Two opposed pistons with racks turn a valve's pinion; design one for both. Datum: its inner face on the bore axis, outward positive.

- Bore Ø75; O-ring 68 × 3.5; guide band Ø71.8 inside, 4.8 wide; behind the rack a pad 15.8 long, inner radius 35.5, with a Ø2.8 peg 2 long; band and pad Ø74.8 outside.
- Pinion: 12 teeth, module 2, 20°, 28 wide, rack line 12.6 off-axis. It stands at −26.5 shut, −45.35 open.
- Opposite piston's face: −53 shut; allow 1.7 for overtravel.
- Springs, outside × wire: 61 × 5.6, 47 × 4.5, 35.5 × 3.4; lengths when shut 57, 57 and 54, outer ends at 61, 61 and 59.5.
- Stop screw on the axis, tip at 38.85 when shut.
- End cap: joint at 42.5 when shut, Ø72 inside for the next 10.

Loads: 4,400 N air, 1,910 N springs; rack 2,500 N at the open stop, 3,160 N if the valve sticks. 12,000 a year.

Cup, head and rack form one A380 die casting, cored to keep its walls even. Skirt, lands and grooves are turned, and the teeth are cut.

The head is 4 mm thick. Its Ø63 cup centres the outer spring, a Ø36.6 step the middle one and a Ø26.4 boss the inner one. The boss ends 20 mm from the inner face and meets the stop screw after 18.85 mm of stroke.

The rack is 27 to 28 mm wide, with draft, and 51 mm long. It ends on a whole tooth, the one that bears at the open stop, and leaves 2 mm to the other piston. Two cores separated by a 2.5 mm rib lighten it, and a 3 mm radius joins it to the head. That last tooth is the part's weak spot in fatigue.

The body is Ø74.4, so band and pad touch the bore first. The O-ring's Ø68.9 groove gives 13% squeeze.

The part in CadQuery (millimetres):

```python
"""Piston."""

import math
import cadquery as cq

MODULE = 2
TEETH = 12
SHIFT = 0.3
BACKLASH = 0.12
PRESSURE_ANGLE = 20
RACK_W = 27
PITCH_R = MODULE * TEETH / 2
RACK_LINE = PITCH_R + SHIFT * MODULE
PISTON_Y, PISTON_D, HEAD_L, SKIRT_D, PISTON_L, PISTON_WALL, RACK_L = 26.5, 74.4, 15, 70, 28, 4, 51  # the rack ends on a whole tooth, which bears at the open stop
BOSS_L, STOP_PAD, BOSS_CORE, BOSS_ROOT = 20, 5.5, 14, 1.5  # the boss that meets the end stop: length, web, core and root radius
RACK_RIB, RACK_ROOT = 2.5, 3  # the rib behind the teeth, and the radius where the rack meets the head
CORE_X, CORE_L, CORE_W = 25.5, 15, 9.3  # the rack's cores, one on each side of the rib
RACK_GAPS = [-PISTON_Y - k * math.pi * MODULE for k in range(-1, 5)]
PISTON_GROOVE = (68.9, 2, 6.6)
GUIDE_GROOVE = (71.8, 8.5, 13.5)
PAD_GROOVE = (71, -39, -23)
PEG_D = 3
PEG_L = 2
CUP_D, STEP_D, STEP_H, BOSS_D = 63, 36.6, 1.5, 27


def tan(degrees):
    return math.tan(math.radians(degrees))


def outline(points):
    """A closed face through (u, v) or (u, v, corner radius)."""
    corners = [p[:2] for p in points]
    sketch = cq.Sketch().polygon(corners + corners[:1])
    for u, v, radius in (p for p in points if len(p) == 3):
        sketch = sketch.reset().vertices(cq.selectors.NearestToPointSelector((u, v, 0))).fillet(radius)
    return sketch.reset()


def turned(points):
    """The (r, z) outline revolved about z."""
    return cq.Workplane("XZ").placeSketch(outline(points)).revolve(360, (0, 0, 0), (0, 1, 0))


def tube(inner, outer, z0, z1):
    return cq.Workplane("XY", origin=(0, 0, z0)).circle(outer / 2).circle(inner / 2).extrude(z1 - z0)


def drilled(d, depth):
    """A hole from z = 0 down, with the drill's point."""
    return turned([(0, 0), (d / 2, 0), (d / 2, -depth), (0, -depth - d / 2 / tan(59))])


def piston_casting():
    """A cup for the springs from z = 0 up, box rack down its -x side; stock on the skirt and all that runs in the bore."""
    r, face, step = PISTON_D / 2 + 0.4, RACK_LINE - MODULE - 0.2, PISTON_WALL + STEP_H

    section = cq.Sketch().push([(-face - 20, 0)]).rect(40, RACK_W + 1).reset().vertices().fillet(1.5).reset()
    core_y = (CORE_W + RACK_RIB) / 2
    core_section = (
        cq.Sketch()
        .push([(-CORE_X, -core_y), (-CORE_X, core_y)])
        .rect(CORE_L, CORE_W)
        .reset()
        .vertices()
        .fillet(2)
        .reset()
    )
    cores = (
        cq.Workplane("XY", origin=(0, 0, -RACK_L))
        .placeSketch(core_section)
        .extrude(RACK_L - 0.5, taper=0.7)
        .faces(">Z")
        .edges()
        .fillet(1)
    )
    rack = (
        cq.Workplane("XY")
        .placeSketch(section)
        .extrude(-RACK_L, taper=0.6)
        .union(cq.Workplane("XY").circle(PISTON_D).extrude(PISTON_WALL))  # the head's face, which the rack blends into
        .edges(cq.selectors.BoxSelector((-60, -20, -0.1), (-5, 20, 0.1)))
        .fillet(RACK_ROOT)
        .intersect(turned([(0, 0), (r + 0.4, 0), (r - 0.1, -RACK_L), (0, -RACK_L)]))
        .cut(cores)
    )

    cup = turned([(0, 0), (r + 0.4, 0), (r, HEAD_L + 0.4), (SKIRT_D / 2 + 0.7, HEAD_L + 0.4, 0.8), (SKIRT_D / 2 + 0.4, PISTON_L), (CUP_D / 2 + 0.8, PISTON_L), (CUP_D / 2, PISTON_WALL, 0.8),
                  (STEP_D / 2, PISTON_WALL, 0.6), (STEP_D / 2 - 0.2, step, 0.3), (BOSS_D / 2 - 0.3, step, BOSS_ROOT), (BOSS_D / 2 - 0.9, BOSS_L, 1.5), (0, BOSS_L)])
    boss_core = turned([(0, 0), (BOSS_CORE / 2, 0), (BOSS_CORE / 2 - 0.7, BOSS_L - STOP_PAD, 1.5), (0, BOSS_L - STOP_PAD)])
    return cup.union(rack).cut(boss_core)


def middle(groove):
    return (groove[1] + groove[2]) / 2


piston = piston_casting()
for root, z0, z1 in ((PISTON_D, -RACK_L, HEAD_L), (SKIRT_D, HEAD_L, PISTON_L), PISTON_GROOVE, GUIDE_GROOVE, PAD_GROOVE):
    piston = piston.cut(tube(root, 2 * PISTON_D, z0, z1))

half = math.pi * MODULE / 4 + BACKLASH / 4
gap = [(x - RACK_LINE, half + x * tan(PRESSURE_ANGLE)) for x in (1.25 * MODULE, -1.25 * MODULE)]
gap += [(x, -z) for x, z in reversed(gap)]
for z in RACK_GAPS:
    piston = piston.cut(
        cq.Workplane("XZ", origin=(0, 0, z)).polyline(gap).close().extrude(RACK_W, both=True)
    )

peg_hole = (
    drilled(PEG_D, PEG_L + 0.5)
    .rotate((0, 0, 0), (0, 1, 0), -90)
    .translate((-PAD_GROOVE[0] / 2, 0, middle(PAD_GROOVE)))
)
result = piston.cut(peg_hole)
```
